On a belt pulley's 60.02 mm shaft, 24 mm must be bridged between a loose flange of 74 mm diameter and the inner ring of the upper bearing, so that the bearing stops in the right place when it is pressed on. That inner ring is 71 mm in outside diameter, its outer ring starts at 84 mm and stands still, and a seal fills the gap between them. The piece turns with the shaft at up to 1,111 rpm in a dry housing, and 250 are needed a year.

Only the inner ring may be touched, since the seal and outer ring beside it don't turn. An outside diameter of 68 mm stays 1.5 mm a side inside the ring's 71 mm and still gives it a firm seat.

A shoulder on the shaft could do the same job, but the loose flange could then no longer pass over it from this end. So it is a separate ring, 24 mm long, turned from free-cutting steel tube and zinc plated. The bore of 60.1 mm slides over the shaft by hand, which leaves a wall of about 4 mm to take the pressing force. All edges have 0.5 mm chamfers, so no burr holds the faces apart.

The part in OpenSCAD (millimetres):

```openscad
// Pulley spacer.

$fn = 192;

PROFILE_H = 118;
LEAD_IN = 0.5;
BELT_Z = 61;
SHAFT_D = 60;
MAIN_BEARING = [SHAFT_D, 95, 18, 71, 84];  // 6012: bore, outside, width, inner and outer ring's shoulders
TEETH_W = 52;
FLANGE_T = 3;
HUB_D = 68;
SLIP = 0.1;
HEAD_PLATE_Z = 5;
HEAD_PLATE_T = 15;
HEAD_PLATE_TOP = HEAD_PLATE_Z + HEAD_PLATE_T;
BEARING_SUNK = 6;
BEARING_TOP = PROFILE_H + HEAD_PLATE_TOP - BEARING_SUNK;
SPACER_L = BEARING_TOP - MAIN_BEARING[2] - (BELT_Z + TEETH_W / 2 + FLANGE_T);

// A body of revolution about Z from its half section (r, z).
module turned(side) {
    rotate_extrude()
        polygon(side);
}

function ring_side(bore, outside, length, edge = LEAD_IN) =
    let (a = bore / 2, b = outside / 2)
    [
        [a + edge, 0], [b - edge, 0],
        [b, edge], [b, length - edge],
        [b - edge, length], [a + edge, length],
        [a, length - edge], [a, edge]
    ];

module spacer() {
    turned(ring_side(SHAFT_D + SLIP, HUB_D, SPACER_L));
}

spacer();
```
